Wrist and neck drives must let a cable of up to 2.3 mm pass along their axis, and it must be kept off the gears and rotor that spin round it at up to 2,400 rpm. Measured back from the drive's output face, the tube for it is held only in the output flange, in a socket of 5.1 mm bore from 4.5 to 8.4 mm, runs through gears of 5.6 mm bore, and carries at its far end an encoder ring magnet of 5 mm bore whose rear face lies at 42.2 mm, just ahead of a circuit board at 42.5 mm. It turns with the output by up to 92° each way, and the yearly need is 300.

A stock tube of 304 stainless, 5 mm outside and 4 mm inside, does this with one saw cut and a tumble to take off the burrs. Its length is 42.2 − 4.5 = 37.7 mm.

The outside suits the magnet's bore and leaves 0.3 mm all round inside the gears. The 0.5 mm wall leaves 0.85 mm round the cable, so the wires can twist freely.

Stiffness decides the material: 33.8 mm of the tube stands free behind its socket, and an aluminium tube of this size would bend almost three times as far. Stainless 304 is also practically non-magnetic if it is bought annealed, not hard-drawn, so it hardly disturbs the encoder's field. The tube is glued into the flange, as is the magnet onto the tube. The glue in the flange must cure with the tube on a centring mandrel: loose in its socket, the tube could lean by 0.1 / 3.9 × 33.8 = 0.9 mm at its far end, and would rub on the gears.

The part in FreeCAD (millimetres):

```python
"""Small cable tube."""

import FreeCAD as App
import Part
from FreeCAD import Vector

RUN = 0.5  # between faces that turn on each other
SHIELD = 1.5
SPIGOT = 1
POST = 4.5

# The drive's sizes
nose = 4.5
cap = 1.5
gear = 9.5
wall = 3
rollers = (25, 36, 5)
stator = (25, 38, 11)
tube = (4, 5)

# The planes that follow from them. The output face is z = 0, and the drive lies below it.
cap_z = -nose
front_z = cap_z - cap
gear_z = front_z - rollers[2]
wall_z = gear_z - gear
motor_z = wall_z - wall
stator_z = motor_z - RUN
back_z = stator_z - stator[2] - RUN - SPIGOT
cover_z = back_z - SHIELD
board_z = cover_z - POST
carrier_z = (front_z + gear_z) / 2
tube_top = carrier_z + 4


def ring(inside, outside, a, b):
    base = Vector(0, 0, a)
    outer = Part.makeCylinder(outside / 2, b - a, base)
    inner = Part.makeCylinder(inside / 2, b - a, base)
    return outer.cut(inner)


tube_ends = (board_z + 0.3, tube_top)

result = ring(*tube, *tube_ends)
Part.show(result)
```
